A 12-channel pipette sheds its tips by pushing them off their cones with one moving part, at any spacing from 4.5 to 9 mm. Heights are from the sole, lengths from the fixed toe cone toward the heel.

- Cones: up to 3.66 mm across. Tip collars: 4.4 mm, their tops 2 mm below the sole.
- Each tip takes 6 N and lets go within 0.57 mm. At both end spacings only six may let go together.
- Two 2.9 mm crank pins, at length 20.6, height 8.9 and length 72.5, height 27.3 mm, move the part 4 mm down.
- Side guides: track edge 5.8 mm from the row, ribs at 7.55 mm. Forks cross between them at lengths 32, 56 and 80 mm, each group 8.8 mm long, heights 1 to 8.2 mm. A single 2 mm fork at length 99.5 mm and a screw boss from 2.1 mm beyond the toe cone bound the room between track and ribs lengthwise; under the forks, below 1 mm, only the sole opening does.
- Above: track at 2.2 mm; fittings 2.9 mm to each side, their undersides at 1 mm; the ejector's slide, whose underside slopes from height 17.1 mm at length 3 to 27.7 mm at length 33.
- Sole opening: 15.2 x 113 mm.
- Quantity: 2,000 a year.

Because the spacing varies, one long slot serves all the tips. At 3.9 mm it passes the cones with 0.12 mm a side and catches 0.25 mm of each collar on both sides.

Two recesses in the underside make six tips wait at either end spacing. They are 0.6 mm deep, just over the 0.57 mm in which the first six let go, and halve the force to 36 N.

The crank pins lie beside and above the row, so the section is an L. Its 1.55 mm upright runs between track and ribs. Three windows reach up to 12.95 mm and still clear the forks after 4 mm of travel.

The free edge spans 104 mm beside the slot. Under 18 N a flat 1.55 mm strip would sag 2.2 mm (5 x 18 x 104³ / (384 x 69,000 x 1.7)). A bead 3 mm high reduces that to about 0.35 mm.

An aluminium extrusion supplies L and bead, and milling cuts the openings and outline.

CAD program (build123d, mm):

```python
"""Comb.

x is the height from the sole. y runs toward the toe, with the fixed toe cone at y = 110, so a length in the brief is 110 - y.
z runs across, with the row at 0 and the upright on the minus side.
In the handle, s runs up its back from the knee and n toward its front; the instep, the foot's sloping top, lies at s = 16.5.
"""

from math import asin, cos, degrees, radians, sin
from build123d import *

LEAN = 19.5
KNEE_X = 42.5
KNEE_Y = -2.8
INSTEP_S = 16.5
RECESS_FLOOR_N = 35.5
CHANNELS, PITCH, PITCH_MAX, FIRST_Y = 12, 4.5, 9, 110
STROKE = (CHANNELS - 1) * (PITCH_MAX - PITCH)
ROW = [FIRST_Y - k * PITCH for k in range(CHANNELS)]
FORKS_Y = (30, 54, 78)
PAD_N = (44.5, 54.3)
EJECT_STROKE, COMB_STROKE = PAD_N[0] - RECESS_FLOOR_N, 4
SLIDE_S = (12.7, 14.3)
CRANK_S = -1.3
CRANKS_N = (48, 103)
CRANK_LONG = 11.3
CRANK_LEAN = 12
CRANK_PIN = 3
CRANK_SWING = CRANK_LEAN + degrees(asin(EJECT_STROKE / CRANK_LONG - sin(radians(CRANK_LEAN))))
CRANK_SHORT = COMB_STROKE / 2 / sin(radians(CRANK_SWING / 2))
SHORT_ARM = Vector(0, -CRANK_SHORT).rotate(Axis.Z, CRANK_SWING / 2)
EJECT_SPRING_S = 9
COMB_T, COMB_X, COMB_HALF, COMB_Y, COMB_WEB_Y, COMB_SLOT = 1.55, -1, 7.4, (4.5, 116.5), (13, 109.5), 3.9
COMB_TOP, COMB_BEAD, COMB_R, COMB_WINDOW = 31, (3, 4.3), 1.7, (12.4, 11.6)
COMB_SLOT_Y = (ROW[-1] - STROKE - 0.3, FIRST_Y + 0.7)
COMB_STEPS_Y, COMB_STEP_W, COMB_STEP = ((27, 49), (74, 96.5)), 6.2, 0.6  # the tips come off six and six at both end pitches
GRIP = Plane((KNEE_X, KNEE_Y, 0), x_dir=(cos(radians(LEAN)), sin(radians(LEAN)), 0), z_dir=(0, 0, 1))  # s, n, z


def grip(s, n):
    """x, y of a place in the handle."""
    return tuple(GRIP.from_local_coords((s, n)))[:2]


def instep(y, s=INSTEP_S):
    """x, y of the place at y on a line parallel to the instep."""
    return KNEE_X + (s - (y - KNEE_Y) * sin(radians(LEAN))) / cos(radians(LEAN)), y


def prism(points, z0, z1, draft=0, on=Plane.XY, r=0):
    """A polygon drawn at z0 and extruded to z1; it narrows on the way by the draft, and r rounds its corners."""
    with BuildPart() as part:
        with BuildSketch(on.offset(z0)):
            Polygon(*points, align=None)
        extrude(amount=abs(z1 - z0), dir=on.z_dir * (1 if z1 > z0 else -1), taper=draft)
        if r:
            fillet([e for e in part.edges() if abs((e % 0).dot(on.z_dir)) > 0.5], r)
    return part.part


def crank_places(arm=Vector()):
    """x, y of the cranks' studs, or of the ends of an arm."""
    return [tuple(Vector(grip(CRANK_S, n)) + arm)[:2] for n in CRANKS_N]


def comb_section():
    """The extrusion, as z, x: flange, the bead that stiffens its free edge, and the upright."""
    top, bead_x, bead_z = COMB_X + COMB_T, COMB_X + COMB_BEAD[0], COMB_HALF - COMB_BEAD[1]
    return [(-COMB_HALF, COMB_X), (COMB_HALF, COMB_X), (COMB_HALF, bead_x), (bead_z, bead_x), (bead_z, top), (COMB_T - COMB_HALF, top), (COMB_T - COMB_HALF, COMB_TOP), (-COMB_HALF, COMB_TOP)]


def comb_outline():
    """The upright's milled edge from the heel to the toe, as x, y."""
    foot, (heel, toe), over = COMB_X + COMB_T, COMB_WEB_Y, COMB_TOP + 4
    low = foot + COMB_WINDOW[0] + 4
    return [(foot, COMB_Y[0] - 4), (foot, heel), (low, heel), (low, 31), (over, 33), (over, 34), instep(77, EJECT_SPRING_S - 3.1), instep(toe, SLIDE_S[0] - 0.3), (foot, toe), (foot, COMB_Y[1] + 4)]


def comb_offcut():
    outline = comb_outline()
    with BuildSketch() as offcut:
        Polygon((2 * COMB_TOP, outline[0][1]), (2 * COMB_TOP, outline[-1][1]), *outline[::-1], align=None)
        fillet(offcut.vertices().filter_by(lambda v: v.X < COMB_TOP and COMB_Y[0] < v.Y < COMB_Y[1]), COMB_R)
    return offcut.sketch


def comb_windows():
    """Room for the cover's forks."""
    with BuildSketch() as windows:
        with Locations(*[(COMB_X + COMB_T + COMB_WINDOW[0] / 2, y + 0.2) for y in FORKS_Y]):
            RectangleRounded(*COMB_WINDOW, COMB_R)
    return windows.sketch


with BuildPart() as comb:
    add(prism(comb_section(), *COMB_Y, on=Plane.ZX))
    with BuildSketch(Plane.YZ.offset(COMB_X)):
        with Locations((COMB_Y[0] + COMB_HALF, 0)):
            Rectangle(2 * COMB_HALF, 3 * COMB_HALF, align=(Align.MAX, Align.CENTER))
            Circle(COMB_HALF, mode=Mode.SUBTRACT)
        SlotCenterPoint((sum(COMB_SLOT_Y) / 2, 0), (COMB_SLOT_Y[1], 0), COMB_SLOT)
    extrude(amount=COMB_BEAD[0], mode=Mode.SUBTRACT)
    with BuildSketch(Plane.YZ.offset(COMB_X)):
        for span in COMB_STEPS_Y:
            SlotCenterPoint((sum(span) / 2, 0), (span[1], 0), COMB_STEP_W)
    extrude(amount=COMB_STEP, mode=Mode.SUBTRACT)
    with BuildSketch(Plane.XY.offset(-COMB_HALF)):
        add([comb_offcut(), comb_windows()])
        with Locations(*crank_places(SHORT_ARM)):
            Circle(CRANK_PIN / 2)
    extrude(amount=COMB_T, mode=Mode.SUBTRACT)

result = comb.part
```
